Background: to find a robot joint's zero, a technician screws a gauge to one link, and it pushes a sprung pin into a dimple on the next. This part holds pin and spring, and takes the gauge.

- Datum: face of the link's boss, z = 0, outward positive.
- Boss: M8x1 thread, at least 9.5 mm deep, on three of the four joints in a 12 mm recess.
- Gauge: M5 thread, screwed in from outside.
- Pin: 2 mm shank, head 4.14 mm across, its top at z = 0 at rest. A clip on the shank bears against the inner end at z = -7.5 mm.
- Spring: 3.8 mm outside, 5 mm long when fitted under the 1.5 mm head.
- Fitted with a screwdriver.
- Four per arm, 6,000 a year.

At 6,000 a year this is bar work: free-cutting steel, turned, threaded and blackened against rust.

The inside follows the pin. A 4.2 mm room guides its head and runs down to z = -6.5, which is the head's 1.5 mm plus the spring's 5 mm. Below it a floor 1 mm thick, with a 2.05 mm hole, carries the spring and guides the shank; the clip bears on its far side.

The same 4.2 mm is the core size of the M5 thread, so one bore serves both. The thread takes the 3 mm of the head, above the pin.

The head is 11 mm across, seats on the boss and fits its recess. A 1.5 mm undercut behind it lets the M8 thread draw the head down flat, which fixes the pin's height. A slot 1.5 mm wide and 1 mm deep takes the screwdriver.

The part in build123d (millimetres):

```python
"""Mastering cartridge."""

import math
from collections import namedtuple
from build123d import *

Z = Vector(0, 0, 1)
LEAD = 0.5  # lead-in chamfer
PITCH = {2.5: 0.45, 3: 0.5, 4: 0.7, 5: 0.8, 6: 1, 8: 1, 10: 1.5, 12: 1, 20: 1.5, 24: 1.5}
GAUGE_THREAD = 8
Cut = namedtuple("Cut", "kind points out d depth")  # a machined feature: bore, pocket, spot, drill, ream or tap


def facing(point, out):
    return Location(Plane(origin=point, z_dir=out))


def broken(profile):
    """The corners of a half section (r, z, chamfer), with the chamfers worked in."""
    points = []
    for before, corner, after in zip([profile[-1], *profile], profile, [*profile[1:], profile[0]]):
        r, z = corner[:2]
        steps = [(other, corner[2] / math.dist(other[:2], (r, z))) for other in (before, after)] if len(corner) > 2 else [(corner, 0)]
        points += [(r + (other[0] - r) * k, z + (other[1] - z) * k) for other, k in steps]
    return points


def half_section(profile):
    return Face(Wire.make_polygon([(r, 0, z) for r, z in broken(profile)]))


def ring_section(bore, outside, z0, z1):
    return half_section([(bore / 2, z0), (outside / 2, z0), (outside / 2, z1), (bore / 2, z1)])


def cutters(cuts):
    """What the cuts take away. A tapped hole is drilled three pitches deeper than its thread."""
    solids = []
    for kind, points, out, d, depth in cuts:
        r = d / 2
        shape = [(0, 0), (r, 0), (r, -depth), (0, -depth)]
        if kind == "tap":
            core, end = (d - PITCH[d]) / 2, depth + 3 * PITCH[d]
            shape = [(0, 0), (r, 0), (r, -depth), (core, -depth), (core, -end), (0, -end - 0.36 * core)]
        if kind == "ream":
            shape = [(0, 0), (r, 0), (r, -depth - 0.3), (r - 0.1, -depth - 0.3), (r - 0.1, -depth - 1), (0, -depth - 1 - 0.36 * (r - 0.1))]
        if kind == "bore":
            shape = [(0, 0), (r + LEAD, 0), (r, -LEAD), (r, -depth), (0, -depth)]
        tool = Solid.revolve(half_section(shape), 360, Axis.Z)
        solids += [facing(p, out) * tool for p in points]
    return solids


Turned = namedtuple("Turned", "profile cuts", defaults=[()])  # half section (r, z, chamfer) about Z, and the holes that follow


def turned(piece):
    with BuildPart() as part:
        revolve(half_section(piece.profile), Axis.Z)
        if piece.cuts:
            add(cutters(piece.cuts), mode=Mode.SUBTRACT)
    return part.part


CARTRIDGE_THREAD = (GAUGE_THREAD, 7.5, 1.5)  # diameter, length, relief
CARTRIDGE_HEAD, CARTRIDGE_SLOT, CARTRIDGE_ROOM = 3, (1.5, 1), (4.2, 6.5)  # the slot takes a screwdriver
PIN_D = 2
CARTRIDGE = Turned([(PIN_D / 2 + 0.025, -CARTRIDGE_THREAD[1]), (GAUGE_THREAD / 2, -CARTRIDGE_THREAD[1], LEAD), (GAUGE_THREAD / 2, 0), (5.5, 0), (5.5, CARTRIDGE_HEAD, LEAD),
                    (PIN_D / 2 + 0.025, CARTRIDGE_HEAD)],
                   [Cut("spot", [Z * CARTRIDGE_HEAD], Z, CARTRIDGE_ROOM[0], CARTRIDGE_ROOM[1] + CARTRIDGE_HEAD), Cut("tap", [Z * CARTRIDGE_HEAD], Z, 5, CARTRIDGE_HEAD)])

d, _, relief = CARTRIDGE_THREAD
with BuildPart() as cartridge:
    add(turned(CARTRIDGE))
    revolve(ring_section(d - 1.4 * PITCH[d], d + 1, -relief, 0), Axis.Z, mode=Mode.SUBTRACT)
    with Locations(Z * CARTRIDGE_HEAD):
        Box(3 * d, CARTRIDGE_SLOT[0], 2 * CARTRIDGE_SLOT[1], mode=Mode.SUBTRACT)

result = cartridge.part
```
